This piece joins the fork of a painting robot's wrist to a strain wave gear and forms the journal on which the wrist body bends, at up to 50 rpm. Counted inward from the fork's outer face, the fork has a recess 66.5 mm wide and 5 deep with eight M3 threads on a 58 mm circle, then a 52 mm bore to 11 mm; the wrist body brings a lip seal for a 52 mm shaft from 12 to 16 and a 50 x 65 x 7 bearing from 16 to 23, both already fitted when this piece goes in from outside. The gear's fixed ring lies on the outer face with a 48 mm pilot 2.5 mm long, a thin O-ring under it and eight M3 screws on a 54 mm circle, and its 43.5 mm cup reaches inward; it reacts 56 N m at peak, the bearing carries about 280 N, and 200 are made yearly.

The sleeve has to slide into a bearing that is already in place, yet hold it without much play. I turn it from C45 and grind the 49.99 mm seat and the spigot in one holding, so they run true to each other.

The 51.97 mm spigot does three jobs: it centres the sleeve in the fork, carries the seal lip, and ends in the shoulder for the bearing. At 50 rpm the lip runs at only 0.14 m/s, but even a slow lip wears a groove into soft C45: it wants 45 HRC under it, and 55 where dirt gets in, as paint mist does here. So the spigot is induction hardened to 55 HRC from 12 to 16 mm, about 1 mm deep, and then plunge ground.

The 66 mm flange is 5 mm thick and lies flush in the recess. Eight sunk screws hold it to the fork, and eight M3 threads between them take the gear. The peak torque puts 56 / 0.027 / 8 = 260 N on each of those. Their holes are drilled 7.5 mm deep, so they run out of the flange's back and would nick a plain spigot by up to 0.5 mm, where a burr can jam it in the fork. So the spigot has a groove 50.8 mm across from 5 to 8 mm, in which drill and tap run out; the 3 mm beyond it still centre the sleeve.

Inside, a 48 mm seat 3.3 mm deep leaves 0.8 mm under the pilot for the O-ring. The 45 mm bore clears the cup by 0.75 mm and leaves a 2.5 mm wall at the bearing.

The part in build123d (millimetres):

```python
"""J5 sleeve."""

import math
from typing import NamedTuple
from build123d import *

LEAD = 0.5  # lead-in chamfer on bores and spigots
PLAY = 0.03  # a spigot's clearance on its diameter
SLIP = 0.01  # play of a ring that slides to its place, g5 or H6; from 50 across, g6 or G7
PITCH = {2: 0.4, 3: 0.5, 4: 0.7, 5: 0.8, 6: 1, 8: 1.25, 10: 1.5, 12: 1.75}
TAP_DRILL = {2: 1.6, 3: 2.5, 4: 3.3, 5: 4.2, 6: 5, 8: 6.8, 10: 8.5, 12: 10.2}
CLEAR = {2: 2.4, 3: 3.4, 4: 4.5, 5: 5.5, 6: 6.6, 8: 9, 10: 11, 12: 13.5}
POINT = 140  # drill point
ADD = Mode.ADD
CUT = Mode.SUBTRACT


def xyz(axis, level, spot=(0, 0)):
    """The point at that level along an axis; a spot is (y, z) on X, (x, z) on Y and (x, y) on Z."""
    u, v = spot[:2]
    return Vector({"X": (level, u, v), "Y": (u, level, v), "Z": (u, v, level)}[axis[-1]])


def way(side):
    return xyz(side, -1 if side[0] == "-" else 1)


def facing(side, level, spot=(0, 0), turn=0):
    """A place whose z points to that side."""
    return Plane(xyz(side, level, spot), xyz(side, 0, (1, 0)), way(side)).location * Rot(0, 0, turn)


def polar(r, angle, centre=(0, 0)):
    return centre[0] + r * math.cos(math.radians(angle)), centre[1] + r * math.sin(math.radians(angle))


def ring(pcd, count, start=0, centre=(0, 0)):
    return [polar(pcd / 2, start + 360 * k / count, centre) for k in range(count)]


def corners(points, closed=True):
    """Each corner as (in, middle of its arc or None, out). A third number rounds a corner; a negative one chamfers it."""
    out = []
    for k, p in enumerate(points):
        here, size = Vector(p[:2]), p[2] if len(p) > 2 else 0
        if not size or not closed and k in (0, len(points) - 1):
            out.append((here, None, here))
            continue
        a, b = ((Vector(q[:2]) - here).normalized() for q in (points[k - 1], points[(k + 1) % len(points)]))
        half = math.radians(a.get_angle(b)) / 2
        back = size / math.tan(half) if size > 0 else -size
        middle = here + (a + b).normalized() * (size / math.sin(half) - size) if size > 0 else None
        out.append((here + a * back, middle, here + b * back))
    return out


def sketch(points, place=lambda p: p):
    """A flat face inside these corners."""
    edges, marks = [], corners(points)
    for (a, middle, b), (after, _, _) in zip(marks, marks[1:] + marks[:1]):
        if middle is not None:
            edges.append(Edge.make_three_point_arc(place(a), place(middle), place(b)))
        elif (a - b).length > 1e-6:
            edges.append(Edge.make_line(place(a), place(b)))
        if (b - after).length > 1e-6:
            edges.append(Edge.make_line(place(b), place(after)))
    return Face(Wire(edges))


def turned(axis, profile, centre=(0, 0), mode=ADD, side=1):
    """Revolves a profile of (diameter, level), drawn on that side, about an axis."""
    half = [(p[0] / 2, *p[1:]) for p in profile]
    face = sketch(half, lambda p: xyz(axis, p.Y, (centre[0] + side * p.X, centre[1])))
    return revolve(face, Axis(xyz(axis, 0, centre), way(axis)), mode=mode)


def cone_tip(d, angle=POINT):
    return d / 2 / math.tan(math.radians(angle / 2))


class Holes(NamedTuple):
    """A pattern of holes that start at a level and run in from a side. kind: drill, ream or tap; head: counterbore (d, depth)."""

    side: str
    level: float
    spots: list
    d: float
    depth: float
    kind: str = "drill"
    through: bool = True
    head: tuple = (0, 0)

    @property
    def drilled(self):
        """Depth of the drill's full diameter."""
        return self.depth + (0 if self.through else {"drill": 0, "ream": 1, "tap": 3 * PITCH.get(self.d, 1.5)}[self.kind])

    @property
    def drill(self):
        return {"drill": self.d, "ream": round(self.d - 0.2, 2), "tap": TAP_DRILL.get(self.d, self.d - 1.5)}[self.kind]

    def seats(self, lift=0):
        """Where the screws' heads bear."""
        return [facing(self.side, self.level, s) * Pos(0, 0, lift - self.head[1]) for s in self.spots]

    def threads(self):
        ends = [(p.position, (p * Pos(0, 0, self.head[1] - self.depth)).position) for p in self.seats()]
        return [{"male": False, "d": self.d, "pitch": PITCH[self.d], "from": list(a), "to": list(b)} for a, b in ends]


def clearance(side, level, spots, m, depth, sunk=0):
    return Holes(side, level, spots, CLEAR[m], depth, head=({2: 4.4, 3: 6, 4: 8, 5: 10, 6: 11, 8: 15, 10: 18, 12: 20}[m], sunk) if sunk else (0, 0))


def tapped(side, level, spots, m, depth, through=False):
    return Holes(side, level, spots, m, depth, "tap", through)


def drill(*patterns):
    tools = []
    for h in patterns:
        profile = [(0, 0), *([(h.head[0], 0), (h.head[0], -h.head[1])] if h.head[1] else []), (h.d, -h.head[1]), (h.d, -h.depth)]
        if h.drilled > h.depth:
            profile += [(h.drill, -h.depth), (h.drill, -h.drilled)]
        profile.append((0, -h.drilled - (0 if h.through else cone_tip(h.drill))))
        tool = Solid.revolve(sketch([(d / 2, z) for d, z in profile], lambda p: Vector(p.X, 0, p.Y)), 360, Axis.Z)
        tools += [facing(h.side, h.level, s) * tool for s in h.spots]
    add(tools, mode=CUT)


CORD = 2
GLAND_H = 1.6
FLOOR_GAP = 0.2
FINE_GLAND_H = 0.8


class Bore(NamedTuple):
    """A seat with a lead-in: steps of (d, depth from the level). seal: mean diameter of an O-ring in the first step's floor; gap: left over that floor."""

    side: str
    level: float
    centre: tuple
    steps: list
    seal: float = 0
    gap: float = FLOOR_GAP

    def at(self, depth):
        return self.level + (depth if self.side[0] == "-" else -depth)

    def o_ring(self):
        return facing(self.side, self.at(self.steps[0][1] - self.gap + GLAND_H - CORD / 2), self.centre)


SET_PILOT = (48, 2.5)
CUP_ROOM = 45
SET_SPOTS = ring(54, 8, 22.5)
FORK_Y = 52
EAR_Y = 41
J5_FLANGE, J5_SPIGOT = (66, 5), 52  # of the sleeve that holds the J5 gear set
J5_SEAT = Bore("+Y", FORK_Y, (0, 0), [(J5_FLANGE[0] + 0.5, J5_FLANGE[1]), (J5_SPIGOT, FORK_Y - EAR_Y)])
J5_TAPS = tapped("+Y", J5_SEAT.at(J5_FLANGE[1]), ring(58, 8), 3, FORK_Y - J5_FLANGE[1] - EAR_Y, True)
HUB_BEARING = (50, 65, 7)
J5_SEAL = (J5_SPIGOT, HUB_BEARING[1], 4)  # outside the 6810, it closes the J5 set's grease room
BODY_Y = EAR_Y - 1
HUB_BEARING_Y = BODY_Y - J5_SEAL[2] - HUB_BEARING[2]


def set_seat(level):
    """The pilot of a circular spline with an O-ring under it, and the start of the room for its cup."""
    floor = level + SET_PILOT[1] + FINE_GLAND_H
    return [(SET_PILOT[0], level, -LEAD), (SET_PILOT[0], floor), (CUP_ROOM, floor)]


J5_SLEEVE_END = FORK_Y - HUB_BEARING_Y
J5_RELIEF = (50.8, 8)  # d and end of the groove behind the flange, where drill and tap for the gear's screws run out
J5_SLEEVE_OUTSIDE = [(HUB_BEARING[0] - SLIP, J5_SLEEVE_END, -LEAD), (HUB_BEARING[0] - SLIP, J5_SLEEVE_END - HUB_BEARING[2]), (J5_SPIGOT - PLAY, J5_SLEEVE_END - HUB_BEARING[2], -0.3), (J5_SPIGOT - PLAY, J5_RELIEF[1]), J5_RELIEF, (J5_RELIEF[0], J5_FLANGE[1]), (*J5_FLANGE, -LEAD), (J5_FLANGE[0], 0)]
J5_SLEEVE_INSIDE = set_seat(0) + [(CUP_ROOM, J5_SLEEVE_END)]
J5_SLEEVE_HOLES = clearance("-Z", 0, J5_TAPS.spots, 3, J5_FLANGE[1], 3.2)
J5_SLEEVE_TAPS = tapped("-Z", 0, SET_SPOTS, 3, 6)

with BuildPart() as sleeve:
    turned("Z", J5_SLEEVE_OUTSIDE + J5_SLEEVE_INSIDE)
    drill(J5_SLEEVE_HOLES, J5_SLEEVE_TAPS)

result = sleeve.part
```
